- Carries one finger of a two-jaw gripper; its partner faces it, turned half round. 6,000 a year.
- Datum: guide middle at the jaw's underside; X travel, Y toward the partner, Z up.
- Crossed 1.5 mm rollers at Y −5.3, Z 2.1 and 7.0 (wall at Y −5.6), and at Y 0, Z 3.3. Roof at Z 8.8.
- Hook: head 4.0 × 2.6 mm, cheeks at Y ±1.6, centre Z 8.3, drops 2 mm. Its rib, 2.56 mm wide, reaches Y −3.2 and rises 45° toward +X, 0.3 mm below centre. The jaw must move 2 mm to +X.
- End plates bear at X ±8.2, from Z 0.5 up; M2 screws at Y −2.75, Z 4.7; 0.5 mm moulding stub 2.6 mm below.
- Finger: M4 along X at Y 0, Z −4.2; 1.5 mm pins at (−3, −6.2) and (3, −2.2). At least 10 mm between open finger faces.
- 17 N at 25 mm below the M4; 50 N downward pull.

Rollers and a sliding rib both need a hard surface, so the jaw is 16MnCr5: milled from bar, pin holes reamed, then case-hardened, ground and blackened.

The body is 18 mm long. A lip 0.5 mm high closes the channel from below and gives each end plate a ledge that stops it turning. Three V-grooves have ramps at both ends, so rollers enter without catching.

The pocket, 6.6 × 5.2 mm, is the head plus 2 mm of relative travel and 0.3 mm all round. The slot is 2.6 mm wide at 45°, with a rebate along its edges that clears the rib's root. Its floor leaves 0.84 mm to the upper groove's relief.

The finger tab sits at one end, giving 11.2 mm between open jaws. It is 9 mm wide to hold both pins, so it reaches under the partner with a 0.6 mm gap. Its root is 4.4 mm wide and sees about 100 N/mm². A shallow blind hole in each end takes the moulding stub.

The part in CadQuery (millimetres):

```python
"""Base jaw. The front jaw, with its tab on the left. The rear jaw is the same piece, turned half round."""

import math
import cadquery as cq

STROKE = 2.0  # of the piston and of each jaw
WEDGE_ANGLE = 45
M1_6, M2, M3, M4 = 1.6, 2, 3, 4
PITCH = {M1_6: 0.35, M2: 0.4, M3: 0.5, M4: 0.7}
TAP_DRILL = {M1_6: 1.25, M2: 1.6, M3: 2.5, M4: 3.3}
EDGE = 0.2  # broken edges
CHANNEL_W = 11.2
ROLLER_D = 1.5
RACE_GAP = 0.6  # between the two faces that a row runs in
WALL_ROWS, MIDDLE_ROW = (2.1, 7.0), 3.3  # the middle row lies well between the others, so a jaw can't tip
RAMP_L, RAMP_DEPTH = 0.8, 0.2  # lead-in at each open end of a raceway
RELIEF_W = 0.4
RELIEF_PAST = 0.1
ROW_Y = (CHANNEL_W - RACE_GAP) / 2
VEE = ROLLER_D / math.sqrt(2)  # from a row's centre to the root of its groove
JAW_L, JAW_H = 18.0, 8.6
JAW_IN, JAW_OUT, LIP_H = 0.1, 5.5, 0.5  # the lip closes the channel from below
TAB_T, TAB_W, TAB_H, TAB_GAP = 3.4, 9.0, 8.2, 0.6
TAB_CORNER, TAB_TIP, TAB_ROOT = 0.5, 0.3, 0.5
FINGER_THREAD, FINGER_SINK, FINGER_Z = M4, 4.6, -4.2  # finger face: M4 and two 1.5 pins
PIN_D, PIN_SINK, PIN_Y, PIN_Z = 1.5, 1.7, 3.0, 2.0  # H7, for ISO 2338 pins
TAB_X = (TAB_T - JAW_L) / 2
PIN_HOLES = [(-PIN_Y, FINGER_Z - PIN_Z), (PIN_Y, FINGER_Z + PIN_Z)]
SLOT_W, SLOT_DEPTH, SLOT_LAND, SLOT_R = 2.6, 3.3, 0.2, 0.5
SLOT_REBATE = 0.2  # along both edges of the slot; clears the corner that the wheel leaves at the rib's root
REBATE_W = SLOT_W + 2 * SLOT_REBATE
POCKET_PLAY, POCKET_R = 0.3, 0.8  # round the hook's head
END_THREAD_DEPTH = 2.8
GATE_ROOM_D, GATE_ROOM_DEPTH = TAP_DRILL[M2], 0.7  # for the vestige of the end holder's gate, which stands 0.5 at most
HOLDER_T = 0.8
HOLDER_GATE_DROP = 2.6  # its gate lies on the back, this far below the screw
HOLDER_Y, HOLDER_Z = 2.75, 4.7
HEAD_W, HEAD_H = 4.0, 2.6
HEAD_D = 3.2
RIB_DROP = 0.3  # the ribs cross the rod's axis below the head's middle
SLIDE_PLAY = 0.04
HOOK_Z = 8.3  # above the housing's underside when open
CHEEK_Y = HEAD_D / 2 + SLIDE_PLAY
RACE_L = JAW_L - 2 * HOLDER_T
POCKET_W, POCKET_H = (size + STROKE + 2 * POCKET_PLAY for size in (HEAD_W, HEAD_H))  # round the head's whole travel in the jaw
POCKET_AT = (-STROKE / 2, HOOK_Z - STROKE / 2)


def drill_depth(d, depth):
    """How deep the tap drill's full diameter goes for a blind thread of that depth."""
    return math.ceil(20 * (depth + 1.55 * PITCH[d])) / 20


def side(x, y=0.0, z=0.0, way=1):
    """The plane through that point which looks along +x or -x."""
    return cq.Workplane(cq.Plane(origin=(x, y, z), xDir=(0, way, 0), normal=(way, 0, 0)))


def race_mouth(end):
    """The ramps on which rollers enter a raceway, down from that plane about the row's centre."""
    return (
        end.polygon(4, 2 * (VEE + RAMP_DEPTH))
        .workplane(offset=-2 * RAMP_L)
        .polygon(4, 2 * (VEE - RAMP_DEPTH))
        .loft()
    )


def slot_corners(width=SLOT_W):
    """The oblique slot in (x, z): down the upper flank, round the pocket's corner, up the lower flank."""
    slope = math.tan(math.radians(WEDGE_ANGLE))
    half = width / 2 / math.cos(math.radians(WEDGE_ANGLE))
    upper, lower = HOOK_Z - RIB_DROP + half, HOOK_Z - RIB_DROP - half
    left, floor = POCKET_AT[0] - POCKET_W / 2, POCKET_AT[1] - POCKET_H / 2
    top = JAW_H + 1
    return [((top - upper) / slope, top), (left, upper + slope * left), (left, floor), ((floor - lower) / slope, floor), ((top - lower) / slope, top)]


def slot_mouth(width):
    """Where the upper flank ends in a land, short of a knife edge."""
    x, z = slot_corners(width=width)[0]
    return x - (z - JAW_H + SLOT_LAND) / math.tan(math.radians(WEDGE_ANGLE))


inner, outer, notch = -RACE_GAP / 2, RACE_GAP / 2 - ROW_Y, VEE - RACE_GAP / 2
jaw = (
    cq.Workplane("YZ")
    .polyline([(-JAW_OUT, 0), (-JAW_IN, 0), (-JAW_IN, LIP_H), (inner, LIP_H), (inner, JAW_H),
               (outer, JAW_H), (outer, LIP_H), (-JAW_OUT, LIP_H)])
    .close()
    .extrude(JAW_L / 2, both=True)
)

# raceways
rows = cq.Workplane("YZ").pushPoints([(inner, MIDDLE_ROW), *[(outer, z) for z in WALL_ROWS]])
grooves = rows.polygon(4, 2 * notch).extrude(JAW_L / 2, both=True)
jaw = jaw.cut(grooves)
reliefs = rows.rect(2 * (notch + RELIEF_PAST), RELIEF_W).extrude(JAW_L / 2, both=True)
jaw = jaw.cut(reliefs)

# Tab, which blends into the underside and reaches under the other jaw
tab = (
    cq.Workplane("XY", origin=(TAB_X, 0, 0))
    .rect(TAB_T, TAB_W)
    .extrude(-TAB_H)
    .edges("|Z")
    .chamfer(TAB_CORNER)
    .faces("<Z")
    .edges()
    .chamfer(TAB_TIP)
)
root = cq.selectors.BoxSelector(
    (TAB_X - TAB_T / 2 - EDGE, -TAB_W / 2 - EDGE, -EDGE / 2),
    (TAB_X + TAB_T / 2 + EDGE, TAB_W / 2 + EDGE, EDGE / 2),
)
tab = (
    tab.union(cq.Workplane("XY", origin=(TAB_X, 0, 0)).rect(2 * TAB_T, 2 * TAB_W).extrude(LIP_H))
    .edges(root)
    .fillet(TAB_ROOT)
    .intersect(cq.Workplane("XY").rect(JAW_L, 2 * JAW_OUT).extrude(-TAB_H))
    .cut(
        cq.Workplane("XY", origin=(TAB_X, -JAW_IN, -TAB_GAP))
        .box(2 * TAB_T, TAB_W, TAB_GAP, centered=(True, False, False))
    )
)
jaw = jaw.union(tab)

for way in (1, -1):
    # Finger thread and pin holes
    face = TAB_X + way * TAB_T / 2
    jaw = jaw.copyWorkplane(side(face, 0, FINGER_Z, way)).cskHole(FINGER_THREAD, FINGER_SINK, 90, TAB_T)
    for y, z in PIN_HOLES:
        jaw = jaw.copyWorkplane(side(face, y, z, way)).cskHole(PIN_D, PIN_SINK, 90, TAB_T)

    # Seat and thread for the end holder
    jaw = jaw.cut(
        cq.Workplane("XY", origin=(way * JAW_L / 2, 0, LIP_H))
        .rect(2 * HOLDER_T, CHANNEL_W)
        .extrude(JAW_H)
    )
    screw = side(way * RACE_L / 2, -HOLDER_Y, HOLDER_Z, way)
    jaw = jaw.copyWorkplane(screw).cskHole(M2, M2 + EDGE, 90, END_THREAD_DEPTH)
    jaw = jaw.copyWorkplane(screw).hole(TAP_DRILL[M2], drill_depth(M2, END_THREAD_DEPTH))

    # Room for the holder's gate
    gate = side(way * RACE_L / 2, -HOLDER_Y, HOLDER_Z - HOLDER_GATE_DROP, way)
    jaw = jaw.copyWorkplane(gate).hole(GATE_ROOM_D, GATE_ROOM_DEPTH)

    # Lead-ins of the raceways
    for y, z in ((0, MIDDLE_ROW), *[(-ROW_Y, z) for z in WALL_ROWS]):
        jaw = jaw.cut(race_mouth(side(way * RACE_L / 2, y, z, way)))

# Pocket for the hook's head, and oblique slot for its rib with a rebate along both edges
pocket = (
    cq.Workplane("XZ")
    .moveTo(*POCKET_AT)
    .rect(POCKET_W, POCKET_H)
    .extrude(CHEEK_Y)
    .edges("|Y")
    .fillet(POCKET_R)
)
jaw = jaw.cut(pocket)
for width, depth in ((SLOT_W, SLOT_DEPTH), (REBATE_W, CHEEK_Y + SLOT_REBATE)):
    slot = (
        cq.Workplane("XZ")
        .polyline(slot_corners(width=width))
        .close()
        .extrude(depth)
        .edges("|Y")
        .sort(lambda edge: edge.Center().z)[:3]
        .fillet(SLOT_R)
    )
    land = (
        cq.Workplane("XZ")
        .moveTo(slot_mouth(width) + SLOT_LAND, JAW_H)
        .rect(2 * SLOT_LAND, 2 * SLOT_LAND)
        .extrude(depth)
    )
    jaw = jaw.cut(slot.union(land))

result = jaw
```
